We need the small shaft that takes the tool-turning drive through a robot's wrist joint, from a belt pulley at one end to a mitre gear at the other. Measure from the gear-side face of the first bearing. Two 8 × 16 × 5 ball bearings sit at 0 to 5 mm and 40.5 to 45.5 mm, in a tube with a 13 mm bore between them. The gear has a 7 mm H7 bore, 8.2 mm long, and starts 0.3 mm before zero, behind a shim. The pulley has an 8 mm bore and fills 45.5 to 59.5 mm; its two M3 set screws stand at 57.2 mm, 90° apart. Peak torque is 0.7 N m, in both directions, at about 2,500 rpm. The gear end runs in grease. We build 1,500 a year.

Two bearings, a gear and a pulley have to stay in place on one thin shaft, so the shape is a row of shoulders. The middle is 10 mm thick and 35.5 mm long, and both inner rings are pressed against its ends. It clears the 13 mm tube by 1.5 mm all round. The bearing seats are 8.008 mm for a light press.

The gear end steps down to 7.02 mm over 8 mm, so the gear presses on and carries the torque without a key. That is the thinnest section: 16 × 700 / (π × 7³) = 10 MPa in shear, little for C45. The pulley end is 7.98 mm, a sliding fit for bonding, with a flat 0.5 mm deep over the last 7 mm for one set screw. The shaft is turned from both ends and ground where it fits. Chamfers of 0.5 mm lead the parts on.

The part in build123d (millimetres):

```python
"""Cross shaft, along z from the gear to the pulley. The brief's zero, the gear-side face of the first bearing, lies at z = -28.5."""

import math
from collections import namedtuple
from functools import cache
from build123d import *

BEARING_GRIP = 0.008
LEAD_IN = 0.5
Reducer = namedtuple("Reducer", "size outside gap flange body long outer_circle ring inner_circle inner_count screw spigot shoulder shaft bore wall teeth_from tip boss grams")
REDUCER_25 = Reducer(25, 110, 6, 12, 88, 42, 100, 85, 74, 8, 5, 62, 4.5, 34, 26, 10, 31, 40.6, 118, (1050, 750, 330))
REDUCER_20 = Reducer(20, 90, 5, 13, 72, 36, 81, 70, 62, 8, 4, 54, 4.5, 34, 26, 10, 31, 40.6, 102, (620, 470, 290))
REDUCER_17 = Reducer(17, 80, 4, 10, 64, 26, 72, 60, 52, 12, 3, 46, 3, 30, 24, 5, 9.5, 16.5, 92, (390, 250, 120))
Motor = namedtuple("Motor", "watts square corner circle screw shield spigot frame stator air bearing core shaft pilot brake teeth_from teeth_wide hub slots grams")
MOTOR_300 = Motor(300, 60, 5, 70, 4, 10, 2, 56, 54, 30, (10, 26, 8), 13, 8, 30, 24, 12, 9.6, 18, ((-15, -39), (-15, 39), (15, -39), (15, 39)), (520, 170, 330))
MOTOR_200 = MOTOR_300._replace(watts=200, frame=42, grams=(370, 120, 330))
MOTOR_100 = Motor(100, 40, 4, 46, 3, 6, 1.5, 36, 36, 20, (8, 16, 5), 10, 7, 20, 18, 9.5, 7, 14, ((8, -29), (8, 29)), (150, 30, 120))
SHAFT_FLAT = 0.5
BELT_PITCH = 3
PITCH_LINE = 0.38
PULLEY_RIM = 1.6
RIM_THICK = 1
Drive = namedtuple("Drive", "reducer ratio motor pinion wheel belt way facing step turn", defaults=[0, 0])
DRIVES = {
    "J1": Drive(REDUCER_25, 100, MOTOR_300, 40, 52, 85, 13, True, turn=180),
    "J2": Drive(REDUCER_25, 100, MOTOR_300, 34, 60, 167, 102.6, False, turn=90),
    "J3": Drive(REDUCER_20, 100, MOTOR_200, 34, 52, 159, -106.7, False, turn=90),
    "J4": Drive(REDUCER_17, 50, MOTOR_100, 27, 44, 61, 0, True, turn=-90),
    "J5": Drive(REDUCER_17, 50, MOTOR_100, 30, 44, 140, 180, False),
    "J6": Drive(REDUCER_17, 51, MOTOR_100, 27, 40, 167, 180, False, step=9),
}
CROSS_SHAFT = 8
CROSS_SEAT = 7
CROSS_BEARING = (8, 16, 5)
QUILL_FLANGE = 2.5
QUILL_END = 17
PRESS = 0.02
CROSS_MIDDLE = 10
CROSS_FLAT = 7


def block(x0, x1, y0, y1, z0, z1):
    return Solid.make_box(x1 - x0, y1 - y0, z1 - z0, Plane((x0, y0, z0)))


def rod(d, z0, z1, at=(0, 0), d1=None):
    """A cylinder along z, or a cone that ends at the diameter d1."""
    plane = Plane((*at, z0))
    return Solid.make_cylinder(d / 2, z1 - z0, plane) if d1 is None else Solid.make_cone(d / 2, d1 / 2, z1 - z0, plane)


def pitch_r(teeth):
    return teeth * BELT_PITCH / math.tau


Pulley = namedtuple("Pulley", "count bore rounds teeth screw screw_z")


def tip_r(teeth):
    return round(pitch_r(teeth) - PITCH_LINE, 2)


def rim_d(teeth):
    return math.floor(4 * (tip_r(teeth) + PULLEY_RIM)) / 2


def cross_wheel():
    """The belt's driven pulley, along the shaft's z; its boss bears on the cross shaft's outer bearing."""
    drive = DRIVES["J6"]
    start = drive.reducer.teeth_from + drive.step
    end = start + drive.motor.teeth_wide
    return Pulley(drive.wheel, CROSS_SHAFT, ((10.4, QUILL_END, start), (rim_d(drive.wheel), end, end + RIM_THICK), (16, end + RIM_THICK, end + 5.5)), (start, end), 3, end + 3.2)


def cross_shaft_steps():
    """Diameter, from and to of each length along z, from the gear's end to the pulley's."""
    shoulder = -REDUCER_17.long - QUILL_FLANGE
    stations = [shoulder - 8, shoulder, shoulder + CROSS_BEARING[2], QUILL_END - CROSS_BEARING[2], QUILL_END, cross_wheel().rounds[-1][2]]
    seat = CROSS_SHAFT + BEARING_GRIP
    return list(zip((CROSS_SEAT + PRESS, seat, CROSS_MIDDLE, seat, CROSS_SHAFT - 0.02), stations, stations[1:]))


@cache
def make_cross_shaft():
    steps = cross_shaft_steps()
    with BuildPart() as shaft:
        add([rod(*step) for step in steps])
        chamfer([shaft.edges().sort_by(Axis.Z)[k] for k in (0, -1)], LEAD_IN)
        add(block(CROSS_SHAFT / 2 - SHAFT_FLAT, CROSS_SHAFT, -5, 5, steps[-1][2] - CROSS_FLAT, steps[-1][2]), mode=Mode.SUBTRACT)
    return shaft.part


result = make_cross_shaft()
```
